A tray robot carries its load far forward and needs a counterweight low at the rear. Measured from the body's vertical axis, the weight must give at least 16 N m toward the back, with no more than 11 kg.

It lies on a flat base plate. Two M8 screws come up through the plate 70 mm each side of the centre line and 186 mm behind the axis. On top stands the battery carrier, held by two M6 screws from above, 112 mm each side and 165 mm behind the axis. The battery and carrier weigh about 6 kg.

Room: from 100 to 247 mm behind the axis, 132 mm to each side, and 50 mm high. It is indoors, but spilled drinks may reach it. We build 150 robots a year.

The moment has to come from a small space, so density and distance count. Steel flat bar is dense enough and cheap: a 260 mm length of 120 x 40 section weighs 9.8 kg. Its middle lies 186 mm behind the axis, which gives 9.8 x 9.81 x 0.186 = 17.9 N m.

The bar is sawn to length, so only the holes need further work. It is powder coated against spills.

All four threads are blind and 18 mm deep, with drilled holes of 22 mm. An M8 hole from below and an M6 hole from above would together need 44 mm, more than the bar's 40 mm, but their places are 42 mm apart across the robot, so they pass each other. The M8 pair sits on the bar's own middle line, under its centre of mass. The flat top serves as the carrier's seat without machining.

CAD program (build123d, mm):

```python
"""Ballast."""

from build123d import *

CLEAR = {3: 3.4, 4: 4.5, 5: 5.5, 6: 6.6, 8: 9}  # clearance holes by screw size
TAP_DRILL = {5: 4.2, 6: 5, 8: 6.8}
BALLAST_L, BALLAST_W, BALLAST_T, BALLAST_Y, BALLAST_THREAD = 260, 120, 40, 186, 18
BALLAST_SCREWS = [(-70, BALLAST_Y), (70, BALLAST_Y)]
BATTERY_Y = 165
STRAP_SCREW_X = 112
HOLDER_HOLES = [(x, 0, CLEAR[6]) for x in (-STRAP_SCREW_X, STRAP_SCREW_X)]
LOW = (Align.CENTER, Align.CENTER, Align.MIN)
UP = (0, 0, 1)
DOWN = (0, 0, -1)


def rod(start, way, d, length):
    """A round bar or hole from a point along a direction."""
    return Solid.make_cylinder(d / 2, length, Plane(start, z_dir=way))


def ballast_threads():
    """Start, direction and size of the ballast's blind threads."""
    return [((x, y, 0), UP, 8) for x, y in BALLAST_SCREWS] + [((x, BATTERY_Y + y, BALLAST_T), DOWN, 6) for x, y, _ in HOLDER_HOLES]


with BuildPart() as ballast:
    with Locations((0, BALLAST_Y)):
        Box(BALLAST_L, BALLAST_W, BALLAST_T, align=LOW)
    for at, way, size in ballast_threads():
        add([rod(at, way, size, BALLAST_THREAD), rod(at, way, TAP_DRILL[size], BALLAST_THREAD + 4)], mode=Mode.SUBTRACT)

result = ballast.part
```
